- A serving tray fixed to a robot's hands, with a grip at each end. It carries 10 kg of dishes. 200 a year.
- Datum: the tray's middle, at the tops of its mounts; "behind" is toward the robot.
- Four rubber mounts, 15 mm across with M4 threads, at 219 to each side; two lie 89 behind, two 65 ahead.
- A light barrier: one sensor at each end, 78 behind, looking level across the tray. Each looks out at 45° to its own base, and needs an 8 mm connector hole with an M3 screw 17 mm to each side.
- Dishes need a flat area of at least 500 x 250 mm; a mat covers it.
- A guest may lean on the front edge with 200 N.
- Hot dishes, grease, spills, daily wiping. No wider than 750.

The sensors settle the walls. Their bases must lean at 45° to look level, so all four walls rise at 45°, and the sensors screw straight on. That slope also frees the tray from its forming plug and wipes clean.

It is thermoformed in ABS, 4.5 mm thick. A lean on the front edge, 106 mm beyond the front mounts, gives 21 N m over the floor's 1,900 mm³: 11 MPa on average. Near the mounts it is higher, and has to be tested.

The floor is 563 x 287 mm inside, with 4 mm radii at the walls. The rim stands about 25 mm above it, and is rounded over by the router. Spills are held only up to the handle holes, which begin about 4 mm above the floor.

At each end the outline swells by 14 mm into a handle, which makes the tray 646 mm wide. A kidney-shaped hole, 104 mm long, takes the fingers; its edges are rounded inside and chamfered below. The four mounting screws are countersunk, so the mat lies flat.

CAD program (build123d, mm):

```python
"""Tray. Its origin is on top of the floor, 4.5 above the tops of the mounts; +Y is behind. PAD_Y and TRAY_Y count from the robot's middle."""

import functools
import math
from build123d import *

SIDES = (1, -1)  # left, right
ARM_X = 219
PAD_Y = (-262, -416)
TRAY_W, TRAY_L, TRAY_Y, TRAY_WALL, TRAY_RIM, TRAY_R = 618, 342, -351, 4.5, 25, 14  # its walls rise at 45 degrees
HANDLE_L, HANDLE_OUT, HANDLE_HOLE_L, RIM_R, HANDLE_R, HANDLE_CHAMFER = 150, 14, 104, 2, 1.5, 1  # rim and handle holes are rounded over
DISH_SENSOR_Y = 78
DISH_SENSOR_UP = 9
DISH_SENSOR_HOLES = 34
DISH_STUB = (8, 12)


def rounded_corners(corners):
    """Where each corner of (u, v, radius) begins and ends, and its radius: negative if the outline turns right."""
    out = []
    for before, (u, v, r), ahead in zip(corners[-1:] + corners[:-1], corners, corners[1:] + corners[:1]):
        at = Vector(u, v)
        a, b = (at - Vector(*before[:2])).normalized(), (Vector(*ahead[:2]) - at).normalized()
        turn = math.atan2(a.cross(b).Z, a.dot(b))
        reach = r * math.tan(abs(turn) / 2)
        out.append((at - a * reach, at + b * reach, math.copysign(r, turn)))
    return out


def rounded_outline(corners):
    """A face through corners of (u, v, radius)."""
    bends = rounded_corners(corners)
    with BuildSketch(mode=Mode.PRIVATE) as outline:
        with BuildLine():
            for (start, end, r), ahead in zip(bends, bends[1:] + bends[:1]):
                if r:
                    RadiusArc(start, end, -r)
                if (ahead[0] - end).length > 1e-6:
                    Line(end, ahead[0])
        make_face()
    face = outline.sketch_local.face()
    return face if face.normal_at().Z > 0 else -face


def drill_reach(d):
    """How far a hole's cutter begins above its plane, and how far it goes: a large one meets more of a curved wall."""
    return (8, 20) if d < 50 else (12, 30)


def drills(holes):
    """Cutters for holes of (plane, diameter) through a shell."""
    return [Solid.make_cylinder(d / 2, depth, plane.offset(above - depth)) for plane, d in holes for above, depth in [drill_reach(d)]]


def on_plane(plane, spots):
    return [plane.shift_origin(plane.from_local_coords(at)) for at in spots]


TRAY_FLOOR_W, TRAY_FLOOR_L = (size - 2 * TRAY_RIM - TRAY_WALL for size in (TRAY_W, TRAY_L))
TRAY_WALLS = [Plane((side * TRAY_FLOOR_W / 2, 0, 0), (0, -side, 0), (-side, 0, 1)) for side in SIDES]  # the insides of its ends; +Y runs up them
DISH_SENSORS = [wall.shift_origin(wall.origin + Vector(side * DISH_SENSOR_UP, DISH_SENSOR_Y, DISH_SENSOR_UP)) for side, wall in zip(SIDES, TRAY_WALLS)]
DISH_SCREWS = [(side * DISH_SENSOR_HOLES / 2, 0) for side in SIDES]
TRAY_HOLES = [hole for seat in DISH_SENSORS for hole in ((seat, DISH_STUB[0] + 0.5), *[(plane, 3.4) for plane in on_plane(seat, DISH_SCREWS)])]
TRAY_SCREWS, TRAY_SINK = [(side * ARM_X, y - TRAY_Y) for side in SIDES for y in PAD_Y], 9
TRAY_HALF = [(TRAY_W / 2, -TRAY_L / 2, 24), (TRAY_W / 2, -HANDLE_L / 2, 30), (TRAY_W / 2 + HANDLE_OUT, -HANDLE_L / 4, 50),
             (TRAY_W / 2 + HANDLE_OUT, HANDLE_L / 4, 50), (TRAY_W / 2, HANDLE_L / 2, 30), (TRAY_W / 2, TRAY_L / 2, 24)]
TRAY_OUTLINE = TRAY_HALF + [(-u, -v, r) for u, v, r in TRAY_HALF]
HANDLE_HALF = [(HANDLE_HOLE_L / 4, 7, 20), (HANDLE_HOLE_L / 2, 7, 8), (HANDLE_HOLE_L / 2, 30, 11), (HANDLE_HOLE_L / 4, 43, 40)]
HANDLE_HOLE = [(0, 17, 30), *HANDLE_HALF, *[(-u, v, r) for u, v, r in HANDLE_HALF[::-1]]]


def tray_body(lift, height):
    """The room in the tray up to that height above its floor, grown by lift."""
    with BuildPart() as body:
        for z in (-lift, height):
            grown = z + lift * math.sqrt(2)
            with BuildSketch(Plane.XY.offset(z)):
                RectangleRounded(TRAY_FLOOR_W + 2 * grown, TRAY_FLOOR_L + 2 * grown, TRAY_R - 6 + (grown + lift) * 0.4)
        loft(ruled=True)
        fillet(body.edges().group_by(Axis.Z)[0], 4 + lift)
    return body.part


@functools.cache
def tray_shell():
    """Trimmed to its outline, with the rim rounded over."""
    with BuildPart() as shell:
        add(tray_body(TRAY_WALL, 2 * TRAY_RIM))
        add(tray_body(0, 2 * TRAY_RIM + 2), mode=Mode.SUBTRACT)
        with BuildSketch():
            add(rounded_outline(TRAY_OUTLINE))
        extrude(amount=3 * TRAY_RIM, both=True, mode=Mode.INTERSECT)
        fillet(Wire.combine(shell.edges(Select.NEW)).sort_by(Axis.Z)[-1].edges(), RIM_R)
    return shell.part


with BuildPart() as tray:
    add(tray_shell())
    for wall in TRAY_WALLS:
        with BuildSketch(wall):
            add(rounded_outline(HANDLE_HOLE))
        extrude(amount=TRAY_WALL + 1, both=True, mode=Mode.SUBTRACT)
        under, *_, over = tray.edges(Select.NEW).group_by(Axis(wall.origin, wall.z_dir))
        fillet(over, HANDLE_R)
        chamfer(under, HANDLE_CHAMFER)
    add(drills(TRAY_HOLES), mode=Mode.SUBTRACT)
    with Locations(*TRAY_SCREWS):
        CounterSinkHole(4.5 / 2, TRAY_SINK / 2, counter_sink_angle=90)

result = tray.part
```
